Needed: a wheel that guides and turns a rubber track at its rear, on a stair-climbing wheelchair.

- The belt is 60 mm wide and must run on a radius of 39 mm. Lugs 34 mm wide and 9 mm high stand along the middle of its inner face.
- Side plates stand 66 mm apart, with the belt midway between them.
- The wheel turns on a fixed 12 mm axle through two sealed 6001 ball bearings (12 × 28 × 8 mm). A collar on the axle sets their inner faces 40 mm apart.
- Radial load: 1,230 N, half of the laden chair, as it tips over a stair's edge.
- Speed: about 45 rpm, in water and grit.
- Quantity: 1,200 a year.

At 45 rpm and 1,230 N a plastic wheel is enough. Acetal doesn't rust or take up much water, and it turns cleanly from rod, so 1,200 a year need no mould.

The wheel is 78 mm in diameter and 56 mm wide, which leaves 5 mm to each side plate. A groove 36 mm wide and 10 mm deep takes the lugs with 1 mm to spare at the sides and at the bottom. It also keeps the belt on track. The belt rides on the two 10 mm lands that remain.

Each end has a bearing seat 8 mm deep, so the bearings' inner faces come 40 mm apart as the collar asks. The seats are 27.93 mm, 0.07 mm under the bearing, because plastic gives more than metal. The bore between them is 24 mm and leaves a 2 mm shoulder behind each bearing.

The part in CadQuery (millimetres):

```python
"""Idler."""

import cadquery as cq

IDLER_R = 39
IDLER_WIDE = 56
LUG_HIGH = 9
LUG_WIDE = 34
PLASTIC_GRIP = 0.07
BEARINGS = {6001: (12, 28, 8), 6002: (15, 32, 9), 6802: (15, 24, 5), 6804: (20, 32, 7), 6809: (45, 58, 7)}
BORE_R = 12
EASE = 0.3


def make_idler():
    _, d, wide = BEARINGS[6001]
    seat_r = (d - PLASTIC_GRIP) / 2
    end = IDLER_WIDE / 2
    seat = end - wide
    groove = LUG_WIDE / 2 + 1
    groove_r = IDLER_R - LUG_HIGH - 1

    # Half section (radius, z), anticlockwise
    idler = (
        cq.Workplane("XZ")
        .polyline([
            (IDLER_R, -end), (IDLER_R, -groove), (groove_r, -groove),
            (groove_r, groove), (IDLER_R, groove), (IDLER_R, end),
            (seat_r, end), (seat_r, seat), (BORE_R, seat),
            (BORE_R, -seat), (seat_r, -seat), (seat_r, -end),
        ])
        .close()
        .revolve(360, (0, 0), (0, 1))
    )

    # Ease the outer corners, leaving the groove and bearing seat roots sharp
    def is_outer_corner(edge):
        at_end = abs(abs(edge.Center().z) - end) < 1e-4
        return at_end or any(abs(edge.radius() - r) < 1e-4 for r in (IDLER_R, BORE_R))

    return idler.edges("%CIRCLE").filter(is_outer_corner).chamfer(EASE)


result = make_idler()
```
